This is the long neck between a robot's tool adapter and its gripper hand. It also carries the box with valves and camera.

Heights are from the robot's tool face.
- Adapter: a 55 mm socket from 13 to 40 mm, with four screw holes for M4 at 28 mm (45° and so on) and a 3 mm pin in its floor, 24.5 mm from the axis at 180°.
- Box, on the 0° side: two M5 screws at 60 and 106 mm, and a 5 mm dowel at 83 mm that stays in the neck.
- Hand: a 55 mm socket from 241 to 265 mm, with four M4 screws at 253 mm (45° and so on). Two cable sockets sit in its wall at 0°, at 248 and 260 mm, with their leads already attached and pointing inward.
- Inside: a 36 mm gear motor from 160 to 265 mm, with 2 mm leads beside it.

Sideways load: 128 N at 468 mm. 100 a year.

The motor inside and the sockets outside leave room for a tube and little else. I cut it from 6061-T6 tube, 60 mm with a 10 mm wall, because a drawn 55 mm tube is not true enough to clean up at the 54.96 mm that the sockets need. I bore it to 43 mm, turn the ends and outside for the sockets, which leaves a 6 mm wall, and anodise it black. It is 252 mm long.

The bore of 43 mm leaves 3.5 mm round the motor, enough for the 2 mm leads. The wall is thick enough to tap, so the M4 and M5 screws need no nuts in a space that no hand can reach.

The load bends the adapter's end with 128 x 0.455 = 58 N m, which is 6 MPa in this section. The hand moves less than 0.1 mm, so the camera's aim holds.

A 7 mm slot, open at the hand's end, lets the neck slide over the leads of the cable sockets already fitted. The box's dowel hole is reamed to 4.98 mm to keep the pin; the 3 mm pin's hole is 0.03 mm over size so that it slips on.

The model, in build123d:

```python
"""Stem."""

import math
from build123d import *

DOWEL_PRESS = 0.02
DOWEL_PLAY = 0.03
ADAPTER_T = 13
STEM_R, STEM_WALL, STEM_END, STEM_SCREW_ZS = 27.5, 6, 265, (28, 253)
HAND_SOCKET_ZS = (248, 260)
STEM_SLOT = 7
BOX_Z = 83
BOX_SCREW_ZS = (60, 106)
FLIP = Rot(180, 0, 0)


def bolt_circle(r, count, z, start=0, turn=Location()):
    return [Rot(0, 0, start + 360 * k / count) * Pos(r, 0, z) * turn for k in range(count)]


def radial(r, count, z, start=0):
    return bolt_circle(r, count, z, start, Rot(0, 90, 0))


def broken(points, edge):
    """A closed outline with a lead-in chamfer on each square outside corner."""
    corners = [Vector(p) for p in points]
    hand = math.copysign(1, sum(a.cross(b).Z for a, b in zip(corners, corners[1:] + corners[:1])))
    out = []
    for before, corner, after in zip(corners[-1:] + corners[:-1], corners, corners[1:] + corners[:1]):
        a, b = corner - before, after - corner
        if edge and corner.X and a.normalized().cross(b.normalized()).Z * hand > 0.99 and min(a.length, b.length) > 2.2 * edge:
            out += [corner - a.normalized() * edge, corner + b.normalized() * edge]
        else:
            out.append(corner)
    return [(p.X, p.Y) for p in out]


def section(*points, edge=0.5):
    """Half the section of a round piece, as (radius, z)."""
    return Face(Wire.make_polygon([(r, 0, z) for r, z in broken(points, edge)]))


def ring_section(inner, outer, z, length, edge=0.5):
    return section((inner, z), (outer, z), (outer, z + length), (inner, z + length), edge=edge)


def drilled(d, depth, mouth=None, mouth_depth=0):
    """A hole from z = 0 down, ending in the drill's point; mouth: a wider first part (thread, counterbore)."""
    first = [(mouth / 2, 0), (mouth / 2, -mouth_depth), (d / 2, -mouth_depth)] if mouth else [(d / 2, 0)]
    return Solid.revolve(section((0, 0), *first, (d / 2, -depth), (0, -depth - 0.182 * d), edge=0), 360, Axis.Z)


def bored(d, depth):
    return Solid.make_cylinder(d / 2, depth, Plane.XY.offset(-depth))


def cut(cutter, places):
    return [place * cutter for place in places]


def stem_screws(r, z):
    return radial(r, 4, z, 45)


def stem_pin():
    """The dowels from flange to adapter, stem, box and camera keep the camera's calibration"""
    return Pos(STEM_WALL / 2 - STEM_R, 0, ADAPTER_T)


def box_pin(x):
    return radial(x, 1, BOX_Z)[0]


def box_screws(x):
    return [radial(x, 1, z)[0] for z in BOX_SCREW_ZS]


with BuildPart() as stem:
    revolve(ring_section(STEM_R - STEM_WALL, STEM_R - 0.02, ADAPTER_T, STEM_END - ADAPTER_T), Axis.Z)
    add(cut(bored(4, STEM_WALL + 1), [place for z in STEM_SCREW_ZS for place in stem_screws(STEM_R, z)]), mode=Mode.SUBTRACT)
    add(cut(bored(5, STEM_WALL + 1), box_screws(STEM_R)), mode=Mode.SUBTRACT)
    add([box_pin(STEM_R) * bored(5 - DOWEL_PRESS, STEM_WALL + 1), stem_pin() * FLIP * drilled(3 + DOWEL_PLAY, 6)], mode=Mode.SUBTRACT)
    with BuildSketch(Plane.YZ.offset(STEM_R)):
        with Locations((0, STEM_END)):
            SlotCenterToCenter(2 * (STEM_END - HAND_SOCKET_ZS[0]), STEM_SLOT, rotation=90)  # it slides over the leads of the hand's sockets
    extrude(amount=-STEM_WALL - 1, mode=Mode.SUBTRACT)

result = stem.part
```
